- Job: behind an ironworker's trip plate, take the thrust of the pedal cable's sheath, seat two lever springs and carry the trip lock's lug.
- Datum: the plate's back face, the upright wire's axis, and the level of the levers' pivot.
- Sheath end: M8 adjuster from below, on the wire's axis, 33.7 behind the plate.
- Pull lever's spring: 12.5 outside, on the same axis, from 73 to 17 below the pivot.
- Trip lever's spring: 15 outside, 12.9 behind the plate, from 81 to 17 below.
- Neither spring may bow out, or fall away if it breaks.
- Lug: 36 wide, its face 42.7 behind the plate, centred 25 left of the wire. Its two M8 screws lie 55 and 83 below the pivot.
- Room above: 43 left of the wire, the swinging levers come down to 40.5 below the pivot.
- Loads: springs 90 and 140 N down, so the sheath pushes up with 230 N.
- It is never taken off the plate. Make 200 a year.

Sheath, springs and lug all meet within a few centimetres, so one solid block serves them better than several brackets. It measures 55 × 42.7 × 52 mm. I choose S235 because it is welded to the trip plate for good. It is sawn from square bar, milled, bored and tapped.

- **Spring bores:** 16 mm across and 38 deep for the larger spring, 13.5 mm and 30 deep for the smaller. Each has 1 mm of play, so a spring cannot bow out and its broken ends stay put. About 6 mm of steel remains between the bores.
- **Adjuster:** an M8 thread, 22 mm long, runs up into the smaller bore, so the wire passes through its spring.
- **Top:** it lies 43 mm below the pivot, which leaves 2.5 mm under the levers at full swing.
- **Back face:** flat, with two blind M8 threads, 18 mm deep, for the lug.

The model, in build123d:

```python
"""Cable block, drawn where it stands in the machine: z is up, +y to the rear, and left is -x, as seen from the front.

The trip plate's back face is y = 291.8, the wire's axis x = 190, and the levers' pivot lies at z = 955.
"""

from build123d import *

T16 = 15.88
T25 = 25.4
PITCH = {4: 0.7, 5: 0.8, 6: 1, 8: 1.25, 10: 1.5, 12: 1.75, 16: 2, 20: 2.5, 24: 3, 27: 2, 36: 2, 50: 1.5}
TAP_DEPTH = {5: 10, 6: 12, 8: 18, 10: 20, 12: 24, 16: 30, 27: 34}  # of blind threads
LEVER_PIVOT = (275, 955)
LEVER_Y = (292, 292 + T25)
LEVER_W = 40
LEVER_PLAY = 0.2
LEVER_Z = (LEVER_PIVOT[1] - LEVER_W / 2, LEVER_PIVOT[1] + LEVER_W / 2)
PULL_Y = (LEVER_Y[1] + LEVER_PLAY, LEVER_Y[1] + LEVER_PLAY + T16)  # the pull lever lies behind the trip lever, on the same pivot
SPRING_SEAT = (13, 3)
LEVER_SEAT = (20, 3)
TRIP_PLATE_Y = LEVER_Y[0] - LEVER_PLAY
WIRE_X, WIRE_Y, LEVER_SPRING_Y, CABLE_BLOCK_Z = 190, sum(PULL_Y) / 2, sum(LEVER_Y) / 2, (860, 912)
LEVER_BORE_D = 16
PULL_BORE_D = 13.5
LEVER_SPRING_Z, PULL_SPRING_Z = (874, LEVER_Z[0] + LEVER_SEAT[1]), (882, LEVER_Z[0] + SPRING_SEAT[1])
LOCK_AT = (165, LEVER_PIVOT[1])
LOCK_Y = PULL_Y[1] + 1
LOCK_LUG_W = 36
LOCK_SCREWS, CABLE_BLOCK_X = [(LOCK_AT[0], z) for z in (872, 900)], (LOCK_AT[0] - LOCK_LUG_W / 2, WIRE_X + 12)
UP = (0, 0, 1)
FRONT = (0, -1, 0)
ON_FLOOR = (Align.CENTER, Align.CENTER, Align.MIN)
CUT = Mode.SUBTRACT


def outline(points):
    """A face through corners (x, y) or (x, y, radius)."""
    corners = [p[:2] for p in points]
    if sum(a[0] * b[1] - a[1] * b[0] for a, b in zip(corners, corners[1:] + corners[:1])) < 0:
        corners.reverse()
    with BuildSketch() as sketch:
        Polygon(*corners, align=None)
        for x, y, radius in (p for p in points if len(p) == 3):
            fillet(sketch.vertices().sort_by_distance((x, y, 0))[0], radius)
    return sketch.sketch


def oblong(x0, x1, y0, y1, radius=None):
    return outline([(x, y, radius) if radius else (x, y) for x, y in ((x0, y0), (x1, y0), (x1, y1), (x0, y1))])


def layer(face, z0, z1, mode=Mode.ADD, plane=Plane.XY):
    """Extrudes a face from z0 to z1 above a plane."""
    extrude(face.moved(plane.offset(z0).location), amount=z1 - z0, dir=plane.z_dir, mode=mode)


def at_level(points, z):
    return [(x, y, z) for x, y in points]


def drill(mouths, way, diameter, depth):
    with Locations(*[Plane(mouth, z_dir=way) for mouth in mouths]):
        Cylinder(diameter / 2, depth, align=ON_FLOOR, mode=CUT)


def holes(points, diameter, z0, z1):
    drill(at_level(points, z0), UP, diameter, z1 - z0)


def tap(mouths, way, size):
    """Blind threads, with the tap drill three pitches deeper."""
    drill(mouths, way, size, TAP_DEPTH[size])
    drill(mouths, way, round(size - PITCH[size], 1), TAP_DEPTH[size] + 3 * PITCH[size])


bottom, top = CABLE_BLOCK_Z
with BuildPart() as block:
    layer(oblong(*CABLE_BLOCK_X, TRIP_PLATE_Y, LOCK_Y), bottom, top)
    holes([(WIRE_X, LEVER_SPRING_Y)], LEVER_BORE_D, LEVER_SPRING_Z[0], top)
    holes([(WIRE_X, WIRE_Y)], PULL_BORE_D, PULL_SPRING_Z[0], top)
    holes([(WIRE_X, WIRE_Y)], 8, bottom, top)
    tap([(x, LOCK_Y, z) for x, z in LOCK_SCREWS], FRONT, 8)

result = block.part
```
